The rear end of each rubber track on a small field machine turns round a free-running wheel. Please design that wheel; 100 are needed a year.

Its axle is 125 mm above the floor, and the inner face of the track's lower run is 20 mm above it. Two rows of guide horns stand inside the track, 22 high and 52 apart at their feet; the wheel runs between them. The axle is 15 mm, for two sealed 6202 bearings (35 x 11). Its shoulder and the clamping collar, both 20 in diameter, are 44 apart, centred on the track. A spacer tube between the bearings' inner rings is also 20 in diameter, and 22 long.

At peak drive both runs of track pull with 820 N each. Top speed is 60 rpm. Mud and grit get everywhere, and nobody will grease it.

The track's geometry sets the radius: 125 − 20 = 105 mm, so 210 mm across. Between horns 52 mm apart I take 48 mm of width, 2 mm free on each side, with 2 mm chamfers so that a horn slides in instead of catching.

Acetal needs no paint, doesn't rust and is easy on the rubber. At this number it is turned from rod; a mould wouldn't pay. Each end gets a bearing seat 13 mm deep, so the bearing sits 2 mm inside the face and its outer side meets the axle's shoulder or collar. The seats are 34.91 mm for a 35 mm ring, a press fit of 0.09 mm. The 30 mm bore between them clears the spacer by 5 mm all round and leaves a shoulder, 22 mm long like the spacer, that locates both outer rings. The pull of 1.64 kN is shared by two bearings.

Six 45 mm holes on a 62 mm radius take out about 0.65 kg. They leave 17 mm between neighbours and 20.5 mm under the rim.

The model, in CadQuery:

```python
"""Idler. Z runs along the axle; the origin lies in one face of the wheel, so the track's middle is at z = 24."""

import cadquery as cq

TRACK_R = 105
ROAD_W = 48
IDLER_HOLES, IDLER_HOLE_D, IDLER_HOLE_R = 6, 45, 62
BEARING_D = 35
BEARING_W = 11
BEARING_SUNK = 2
WHEEL_BORE = 30


def wheel_section():
    """Half section of the wheel about Z, as points (r, z)."""
    seat, deep = BEARING_D / 2 - 0.045, BEARING_SUNK + BEARING_W  # the 6202 outer rings are pressed in, and the clamping collar traps the shoulder between them
    return [
        (seat, 1),
        (seat + 1, 0),
        (TRACK_R - 2, 0),
        (TRACK_R, 2),
        (TRACK_R, ROAD_W - 2),
        (TRACK_R - 2, ROAD_W),
        (seat + 1, ROAD_W),
        (seat, ROAD_W - 1),
        (seat, ROAD_W - deep),
        (WHEEL_BORE / 2, ROAD_W - deep),
        (WHEEL_BORE / 2, deep),
        (seat, deep),
    ]


def make_idler():
    return (
        cq.Workplane("XZ")
        .polyline(wheel_section())
        .close()
        .revolve(360, (0, 0, 0), (0, 1, 0))
        .faces(">Z")
        .workplane(origin=(0, 0, 0))
        .polarArray(IDLER_HOLE_R, 0, 360, IDLER_HOLES)
        .hole(IDLER_HOLE_D)
    )


result = make_idler()
```
